This part joins everything that moves on a linear motor stage; sizes run from the middle of its seat on two guide blocks. The blocks are 27 mm wide, centred at ±29 mm, each with four M3 threads, 3.5 mm deep, on a 20 mm square. Behind, the coil's 12 x 8 mm bar begins at 16.5 mm, with five M3 screws 19 mm apart about +9 mm. In front, at 16 mm, brackets take M3 at -12, -2, 12 and 46 mm, and a flag M2.5 at -34 and -28 mm; all these sit 4 mm up. A 108 x 69 mm frame lies at height 30 mm, with M3 at ±21 and ±47 mm and 3 mm pins at 0, all 31.75 mm out. Fixed covers leave side slots from height 11 to 18.5 mm, their lower lips reaching in to 19 mm, and a 56 mm wide cover above. A flat 6.5 x 1.5 mm lead crosses at -47 mm. A runaway stop puts 3,600 N on an end, 7 mm up, through a round bumper 14 mm across. Yearly need: 200.

Coil, guide blocks and read head must keep their places to a few hundredths, so I mill them one common piece from 6061-T6 and nickel-plate it. It weighs about 0.25 kg.

The section is a solid stem under a deck, with a wing through each slot. The wings are 5.5 mm thick and clear the covers by 1 mm above and below. Outside, 5.5 mm walls rise to the frame and straddle the top cover.

A 3 mm lip below the seat is the blocks' side datum. The deck's underside, 8 mm up, forms ledges that locate the coil bar, the flag and the bracket at 12 and 46 mm. Deep counterbores leave 5 mm under the block screws, so M3 x 8 reaches 3 mm into each block. The lead crosses in a groove 7.5 mm wide and 4.5 mm high. It leaves a 3 mm web at that end, so most of the bumper's blow lands on the solid metal above.

CAD program (CadQuery, mm):

```python
"""Saddle."""

import cadquery as cq

SIDES = (-1, 1)


def row(count, pitch, middle=0):
    """Evenly spaced places about a middle."""
    return [middle + (k - (count - 1) / 2) * pitch for k in range(count)]


PITCH = {2.5: 0.45, 3: 0.5, 4: 0.7}
CLEARANCE = {2.5: 2.9, 3: 3.4, 4: 4.5}
COUNTERBORE = {3: 6.5, 4: 7.5}
THREAD_DEPTH = 8  # blind M3 threads
SHORT_THREAD = 6.5  # blind threads of the brackets and the flag
DOWEL = 3
DOWEL_L = 12
LEAD_IN = 0.3
DOWEL_PRESS = DOWEL - 0.02
BODY_W = 64
SIDE_H = 60
LIP_W = 13
SLOT_TOP = 67.5
RIB_REAR = 14.5
RAIL_Z = 36
BLOCK_W = 27
BLOCK_H = 13
BLOCKS, BLOCK_HOLES = row(2, 58), [(x, y) for x in row(2, 20) for y in row(2, 20)]
SADDLE_Z = RAIL_Z + BLOCK_H
YOKE_T = 4
SPACER = 8
COIL_U = 9
BAR_W = 12
BAR_H = 8
COIL_SCREWS = row(5, 19)
TRACK_Y = RIB_REAR + YOKE_T + SPACER / 2
CARRIAGE_L = 108
CARRIAGE_W = 69
TOOL_Z = 85
FRAME_T = 6
WALL_T, WALL_FOOT_Z = 5.5, 65
SCREW_Y = (CARRIAGE_W - WALL_T) / 2
FRAME_SCREWS = [(s * u, t * SCREW_Y) for t in SIDES for s in SIDES for u in (21, 47)]
FRAME_DOWELS, FRAME_DOWEL_IN = [(0, t * SCREW_Y) for t in SIDES], 3
FRAME_Z = TOOL_Z - FRAME_T
RUNNING_GAP = 1  # between the saddle and the covers
WING_Z, DECK_Z = SIDE_H + RUNNING_GAP, SLOT_TOP - RUNNING_GAP
WING_BEVEL = WALL_FOOT_Z - WING_Z
NECK_Y, NECK_Z = BODY_W / 2 - LIP_W - RUNNING_GAP, SADDLE_Z + BAR_H  # its ledges locate the coil, the flag and the bracket at 12 and 46 mm
STEM_FRONT, STEM_REAR, STEM_LIP = -16, TRACK_Y - BAR_W / 2, 3  # the lip is the blocks' datum
BLOCK_GRIP, STEM_SCREW_Z = 5, SADDLE_Z + BAR_H / 2
GROOVE_U, GROOVE_W, GROOVE_H = -47.25, 7.5, 4.5  # the motor lead crosses the saddle here
BRACKET_SCREWS = row(2, 10, -7)
FLAG_U = -31
FLAG_SCREWS = row(2, 6)
HANGER_U = 29
HANGER_SCREWS = row(2, 34)


def drilled_depth(d, thread):
    """A blind hole is drilled three pitches deeper than its thread."""
    return thread + 3 * PITCH[d]


def tapped(places, d, thread):
    return places.cboreHole(d - PITCH[d], d, thread, drilled_depth(d, thread))


def mirrored(half):
    """The corners of an outline that is symmetric about its second axis."""
    return half + [(-a, b) for a, b in reversed(half)]


def saddle_holes():
    """The saddle's hole patterns, about the middle of its face on the guide blocks."""
    side = STEM_SCREW_Z - SADDLE_Z
    return {
        "blocks": [(u + x, y) for u in BLOCKS for x, y in BLOCK_HOLES],
        "frame": FRAME_SCREWS,
        "dowels": FRAME_DOWELS,
        "coil": [(side, COIL_U + u) for u in COIL_SCREWS],  # (z, x)
        "brackets": [(u, side) for u in BRACKET_SCREWS + [HANGER_U + x for x in HANGER_SCREWS]],
        "flag": [(FLAG_U + u, side) for u in FLAG_SCREWS],
    }


edge, holes = CARRIAGE_W / 2, saddle_holes()
wings = mirrored([(NECK_Y, NECK_Z), (NECK_Y, WING_Z), (edge - WING_BEVEL, WING_Z), (edge, WALL_FOOT_Z), (edge, FRAME_Z),
                  (edge - WALL_T, FRAME_Z), (edge - WALL_T, DECK_Z)])
stem = [(STEM_FRONT, NECK_Z), (STEM_FRONT, SADDLE_Z - STEM_LIP), (-BLOCK_W / 2, SADDLE_Z - STEM_LIP),
        (-BLOCK_W / 2, SADDLE_Z), (STEM_REAR, SADDLE_Z), (STEM_REAR, NECK_Z)]

deck = cq.Workplane("XY", origin=(0, 0, DECK_Z - SADDLE_Z))
frame = cq.Workplane("XY", origin=(0, 0, FRAME_Z - SADDLE_Z))
rear = cq.Workplane("ZX", origin=(0, STEM_REAR, 0))
front = cq.Workplane("XZ", origin=(0, STEM_FRONT, 0))

saddle = (
    cq.Workplane("YZ")
    .polyline([(y, z - SADDLE_Z) for y, z in wings + stem])
    .close()
    .extrude(CARRIAGE_L / 2, both=True)
)
groove = (
    cq.Workplane("XY")
    .box(GROOVE_W, STEM_REAR - STEM_FRONT, GROOVE_H + STEM_LIP, centered=(True, False, False))
    .translate((GROOVE_U, STEM_FRONT, -STEM_LIP))
)
saddle = saddle.cut(groove)

saddle = (
    saddle.copyWorkplane(deck)
    .pushPoints(holes["blocks"])
    .cboreHole(CLEARANCE[3], COUNTERBORE[3], DECK_Z - SADDLE_Z - BLOCK_GRIP, DECK_Z - SADDLE_Z)
)
saddle = tapped(saddle.copyWorkplane(frame).pushPoints(holes["frame"]), 3, THREAD_DEPTH)
saddle = (
    saddle.copyWorkplane(frame)
    .pushPoints(holes["dowels"])
    .cskHole(DOWEL_PRESS, DOWEL_PRESS + 2 * LEAD_IN, 90, DOWEL_L - FRAME_DOWEL_IN)
)
saddle = tapped(saddle.copyWorkplane(rear).pushPoints(holes["coil"]), 3, THREAD_DEPTH)
saddle = tapped(saddle.copyWorkplane(front).pushPoints(holes["brackets"]), 3, SHORT_THREAD)
saddle = tapped(saddle.copyWorkplane(front).pushPoints(holes["flag"]), 2.5, SHORT_THREAD)

result = saddle
```
